A model helicopter's rotor is steadied by a wire across it with a small wing on each end. Design that wing.

- Datum: the rotor's centre, measuring out along the wire.
- The wire is 2 mm steel and ends at 110 mm. Its last 9 mm carry an M2 thread.
- A steel weight is clamped on the wire. Its outer face, 4.8 mm across, is at 103 mm, and the wing may bear on it.
- The rotor turns clockwise seen from above, at up to 2,800 rpm. The wing feathers with the wire by ±25°.
- It must be set level with its partner by hand and then stay put.
- It strikes grass when a landing goes wrong, and is sold as a spare.
- 30,000 a year.

The wing has to be light, tough and alike from piece to piece, so I mould it in unfilled PA6, parted on its chord.

The section is symmetric, since it works both ways up: 29 mm of chord, 3.9 mm thick, reaching 64 mm out from the weight. The wire enters 10 mm behind the nose, near the thickest place, which leaves about 0.9 mm of plastic around the thread.

The thread is drilled and tapped after moulding, 7.6 mm deep for the 7 mm of wire beyond the weight. The wing therefore jams against the weight before the wire bottoms, and that locks its angle. Where it first meets the weight is seldom level, so the weight is unclamped, the wing turned to about 30° short of level, and the weight slid against it and clamped again. The last 30° then jam the wing level. One turn is 0.4 mm, so the weight moves by little more than 0.2 mm either way, and the spare 0.6 mm of thread allows for that.

At about 5.5 g, centred 134 mm out, it pulls 0.0055 x 0.134 x 293² = 63 N. Over 7 mm of M2 thread that is about 1.4 MPa in the plastic.

The model, in CadQuery:

```python
"""Paddle: the wing on the end of the flybar, the wire across the rotor.
The origin is on the wire's axis at the weight's outer face, 103 mm out from the rotor's centre."""

import cadquery as cq

PITCH = {1.6: 0.35, 2: 0.4, 2.5: 0.45, 3: 0.5}  # ISO metric coarse threads
FLYBAR_LENGTH = 220
PADDLE_X = 103


def aerofoil(nose, tail, thick, edge):
    """A symmetric section from y = nose back to y = tail, across x, with a blunt trailing edge."""
    rise = lambda t: 5 * thick * (0.2969 * t ** 0.5 - 0.126 * t - 0.3516 * t ** 2 + 0.2843 * t ** 3 - 0.1036 * t ** 4) + edge / 2 * t * t
    point = lambda t, k: (nose + (tail - nose) * t, k * rise(t))
    spans = ((0, 0.008, 0.03), (0.03, 0.08, 0.15), (0.15, 0.3, 0.45), (0.45, 0.7, 1))
    section = cq.Workplane("YZ").moveTo(nose, 0)
    for _, middle, end in spans:
        section = section.threePointArc(point(middle, 1), point(end, 1))
    section = section.lineTo(*point(1, -1))
    for start, middle, _ in reversed(spans):
        section = section.threePointArc(point(middle, -1), point(start, -1))
    return section.close()


def tapped(d, depth):
    """A blind thread along x, with the tap drill two and a half pitches deeper."""
    drill = d - PITCH[d]
    drill_depth = depth + 2.5 * PITCH[d]
    return (
        cq.Workplane("XY")
        .polyline([
            (0, 0),
            (drill_depth + 0.3 * drill, 0),  # the drill's point
            (drill_depth, drill / 2),
            (depth, drill / 2),
            (depth, d / 2),
            (0, d / 2),
        ])
        .close()
        .revolve(360, (0, 0), (1, 0))
    )


PADDLE_THREAD = FLYBAR_LENGTH / 2 - PADDLE_X + 0.6
thread = True

# the flybar along x, the leading edge toward -y
planform = (
    cq.Workplane("XY", origin=(0, 0, -3))
    .polyline([(0, -11), (57, -11), (64, 20), (8, 20), (0, 3)])
    .close()
    .extrude(6)
    .edges(cq.selectors.NearestToPointSelector((57, -11, 0)))
    .fillet(3)
)
paddle = aerofoil(-10, 19, 3.8, 0.8).extrude(70).intersect(planform)
if thread:
    paddle = paddle.cut(tapped(2, PADDLE_THREAD))

result = paddle
```
